A tilting robot wrist is driven on one side and needs this part as its journal on the other, where it also houses the bearings of a fast shaft on the same axis. Measured outward from the wrist centre, the wrist has a 36 mm bore up to a seat at 30 mm, with four M3 threads on a 44 mm circle in a recess 53 mm across and 7.5 mm deep; a 25 × 37 × 7 mm ball bearing stands at 41 to 48 mm in the fork leg, which begins at 39.5 mm. The shaft's two 8 × 16 × 5 mm bearings stand at 26 and 44 mm with a 10.4 mm spacer between them, the journal carries about 150 N at rest and perhaps twice that in motion, and the yearly number is 300.

The outer 16 mm shaft bearing sits inside a 25 mm journal, which leaves a 4.5 mm wall with a bearing pressed over it. C45 steel takes that press fit well. Every main surface is round about one axis, so the part is turned, in two set-ups.

A 35.96 mm pilot, 4 mm long, centres it in the wrist. The flange is 51 mm across and 4 mm thick, so it and the M3 heads stay within the recess and cannot touch the fork. A 28 mm shoulder then runs out to 41 mm and locates the support bearing.

Inside, a 16 mm seat at each end takes a shaft bearing. The 13 mm long web between them sets their distance, and its 13 mm bore clears the turning spacer by 1.3 mm all round.

CAD program (CadQuery, mm):

```python
"""Trunnion."""

import cadquery as cq

LEAD = 0.5
SLIP = 0.02
GRIP = 0.01
CLEAR = {3: 3.4, 4: 4.5, 5: 5.5, 6: 6.6, 8: 9, 10: 11, 12: 13.5, 16: 18}

WRIST_BORE = 36
SHAFT_BEARING = (8, 16, 5)
SHAFT_BEARINGS_AT = (26, 44)
TRUNNION_Y, SUPPORT_BEARING, SUPPORT_Y = 30, (25, 37, 7), 41
TRUNNION_T, TRUNNION_END = 4, SHAFT_BEARINGS_AT[1] + SHAFT_BEARING[2]

# z is the distance from the wrist's centre.
near = SHAFT_BEARINGS_AT[0]
flange_top = TRUNNION_Y + TRUNNION_T

pilot = (
    cq.Workplane("XY", origin=(0, 0, near))
    .circle(WRIST_BORE / 2 - SLIP)
    .extrude(TRUNNION_Y - near)
    .faces("<Z").edges().chamfer(LEAD)
)
flange = (
    cq.Workplane("XY", origin=(0, 0, TRUNNION_Y))
    .circle(25.5)
    .extrude(TRUNNION_T)
    .faces("<Z or >Z").edges().chamfer(0.3)
)
shoulder = cq.Workplane("XY", origin=(0, 0, flange_top)).circle(14).extrude(SUPPORT_Y - flange_top)
journal = (
    cq.Workplane("XY", origin=(0, 0, SUPPORT_Y))
    .circle((SUPPORT_BEARING[0] + GRIP) / 2)
    .extrude(TRUNNION_END - SUPPORT_Y)
    .faces(">Z").edges().chamfer(LEAD)
)

trunnion = pilot.union(flange).union(shoulder).union(journal)

# shaft bore with a bearing seat at each end
trunnion = (
    trunnion
    .faces(">Z").workplane(origin=(0, 0, 0)).cboreHole(13, SHAFT_BEARING[1], SHAFT_BEARING[2])
    .faces("<Z").workplane(origin=(0, 0, 0)).hole(SHAFT_BEARING[1], SHAFT_BEARING[2])
    .faces("<Z or >Z").edges(cq.selectors.RadiusNthSelector(0)).chamfer(0.3)
)

# flange bolts
trunnion = (
    trunnion
    .copyWorkplane(cq.Workplane("XY", origin=(0, 0, flange_top)))
    .polarArray(44 / 2, 45, 360, 4)
    .hole(CLEAR[3], TRUNNION_T + 1)
)

result = trunnion
```
